An encoder board reads a small magnet at the rear of a motor, and fields from nearby brakes and motors can disturb it. Design a screen over the board. Heights are from the aluminium face that carries it; angles are from the x axis.

- Board: 48 mm across, 8 to 9.6 high; screw heads on it up to 11.4
- Its bracket reaches radius 24.8
- Three M2.5 threads in the face at radius 31: 30, 150 and 270 degrees
- Plug, 10 wide and 3 high, centred at height 5.9, goes in from outside at 90 degrees with the board in place
- An earth lead and its screw occupy the face between -68 and 15 degrees, outside radius 26.5
- Room: 70.4 mm across at the face, 17 mm high
- About 96 C, dry; 10,000 a year

Screening a steady field takes a closed path of soft magnetic steel, so the part is a cup in DC01, 0.6 mm thick. It is blanked and drawn. At 14.5 mm high and 50.4 mm inside, it is shallow enough for one stroke. Zinc plating prevents rust.

The cup leaves 1.2 mm round the board and 2.5 mm over the screw heads, and stays 2.5 mm below the roof of the room. A rim 68.6 mm across carries three 2.9 mm holes for the screws.

Between -68 and 15 degrees the rim is trimmed back to radius 26.4, which frees the earth lead and its screw. It cuts into the bend at the cup's foot, so the wall there ends about 0.6 mm above the face. A window 13 mm wide and 7.6 mm high, centred at 7.1 mm, lets the plug in from outside. The window, this slit and the open front are the gaps in the screen, so its effect has to be measured.

The part in CadQuery (millimetres):

```python
"""Magnetic screen."""

import cadquery as cq
from math import cos, radians, sin

M25_CLEAR = 2.9
SCREEN_ID, SCREEN_T, SCREEN_H, SCREEN_BEND, SCREEN_OD, SCREEN_SCREW_R = 50.4, 0.6, 14.5, 2.4, 68.6, 31
SCREEN_SCREWS = (30, 150, 270)
WINDOW_W, WINDOW_H, WINDOW_AT = 13, 7.6, 7.1  # in the screen: the plug goes in from outside, and its tail stands in the window
SCREEN_NOTCH, SCREEN_NOTCH_R = (-68, 15), 26.4  # the rim is cut away between these angles, for the earth lead and its screw


def polar(r, angle):
    return r * cos(radians(angle)), r * sin(radians(angle))


SCREEN_HOLES = [polar(SCREEN_SCREW_R, a) for a in SCREEN_SCREWS]


def outline(points):
    """A closed outline through (u, v); (u, v, r) is a rounded corner."""
    corners = [p[:2] for p in points]
    sketch = cq.Sketch().polygon(corners + corners[:1])
    for u, v, r in (p for p in points if len(p) == 3):
        sketch = sketch.reset().vertices(cq.selectors.NearestToPointSelector((u, v, 0))).fillet(r)
    return sketch.reset()


def screen_face(outer, rim=SCREEN_OD / 2):
    """The inner or outer face of the drawn cup, from the axis to the rim."""
    t = SCREEN_T if outer else 0
    r, top = SCREEN_ID / 2 + t, SCREEN_H - SCREEN_T + t
    return [(0, top), (r, top, SCREEN_BEND + t), (r, t, SCREEN_BEND + SCREEN_T - t), (rim, t)]


def screen_notch():
    """What the trimming die cuts from the rim: an arc, as a corner rounded to its radius, between two rays."""
    start, end = SCREEN_NOTCH
    half, outside = (end - start) / 2, SCREEN_OD / 2 + 1
    corner = lambda r: polar(r / cos(radians(half)), start + half)
    return [polar(SCREEN_NOTCH_R, start), polar(outside, start), corner(outside), polar(outside, end), polar(SCREEN_NOTCH_R, end), (*corner(SCREEN_NOTCH_R), SCREEN_NOTCH_R - 0.1)]


cup = (
    cq.Workplane("XZ")
    .placeSketch(outline(screen_face(False) + screen_face(True)[::-1]))
    .revolve(360, (0, 0, 0), (0, 1, 0))
)
holes = cq.Workplane("XY").pushPoints(SCREEN_HOLES).circle(M25_CLEAR / 2).extrude(SCREEN_H, both=True)
notch = cq.Workplane("XY").placeSketch(outline(screen_notch())).extrude(SCREEN_H)
window = (
    cq.Workplane("XZ", origin=(0, 0, WINDOW_AT))
    .placeSketch(cq.Sketch().rect(WINDOW_W, WINDOW_H).vertices().fillet(1).reset())
    .extrude(-SCREEN_OD)
)

result = cup.cut(holes).cut(notch).cut(window)
```
